In a fuse holder, two copper leaves grip the fuse's blade. Copper relaxes, so this spring keeps them pressed together.

- The leaves' outer faces are 9 mm apart when empty as formed, and 10 mm with a fuse in.
- Each face has a seat, a 90-degree countersink 4 mm wide. The two seats are opposite each other.
- Lower down, each leaf has a 5 mm hole, 22.3 mm below the seats and 9 mm from the centre plane. The leaf leans 35 degrees from upright there.
- A screw end stands on the centre plane, 29 mm below the seats.
- Force: at least 50 N on each leaf with the fuse in.
- Fitted by hand after the leaves are screwed down.
- Indoors, 24,000 a year.

The spring has to press two outer faces toward each other and stay on when the fuse is pulled. An open ring of round wire does both. It passes through the two lower holes, comes up outside the leaves, and turns inward so that its ends sit in the countersinks.

The wire is 2.5 mm spring steel, bent on a wire machine and zinc-plated. Plating leaves hydrogen in wire this hard, and a ring that is always under load could crack from it and drop among live parts. The rings are therefore baked for several hours at about 200 °C, straight after plating and before passivating. The ring is 26 mm wide and 23 mm deep between wire centres. At 50 N the bending stress is 50 x 23 / 1.53 mm³ = 750 MPa. Wire of 2 mm would see about 1,460.

The corners have a 7 mm radius, which lines the wire up with the holes in the leaning leaves. The cross leg passes almost 5 mm above the screw end.

The ring is bent tighter than it sits, and the amount is set on first samples after baking, as the heat can move the bends a little. Its open side lets it hook over one leaf's edge at a time.

The part in FreeCAD (millimetres):

```python
"""Ring spring."""

import math

import FreeCAD as App
import Part
from FreeCAD import Vector

COPPER_T = 2
CLIP_GAP = 5  # as formed for 6 mm blades; the ring closes an empty clip to 4.2
RING_WIRE, RING_W, RING_H, RING_BEND = 2.5, 26, 23, 7  # baked straight after zinc plating, against hydrogen cracks
RING_SEAT = 4


def ring_end(gap):
    """From the middle of a contact to where the wire's end seats in a leaf."""
    return gap / 2 + COPPER_T - (RING_SEAT - RING_WIRE) / 2


gap = CLIP_GAP

end, flank = ring_end(gap), RING_W / 2
points = [
    Vector(end, 0, 0),
    Vector(flank, 0, 0),
    Vector(flank, 0, -RING_H),
    Vector(-flank, 0, -RING_H),
    Vector(-flank, 0, 0),
    Vector(-end, 0, 0),
]

# straight runs joined by a bend at each corner
edges = []
start = points[0]
for before, corner, after in zip(points, points[1:], points[2:]):
    back = (before - corner).normalize()
    ahead = (after - corner).normalize()
    bend_start = corner + back * RING_BEND
    bend_mid = corner + (back + ahead) * (RING_BEND * (1 - math.sqrt(0.5)))
    bend_end = corner + ahead * RING_BEND
    edges.append(Part.LineSegment(start, bend_start).toShape())
    edges.append(Part.Arc(bend_start, bend_mid, bend_end).toShape())
    start = bend_end
edges.append(Part.LineSegment(start, points[-1]).toShape())
path = Part.Wire(edges)

profile = Part.Wire(Part.makeCircle(RING_WIRE / 2, points[0], Vector(1, 0, 0)))
ring = path.makePipeShell([profile], True, False)

result = ring
Part.show(result)
```
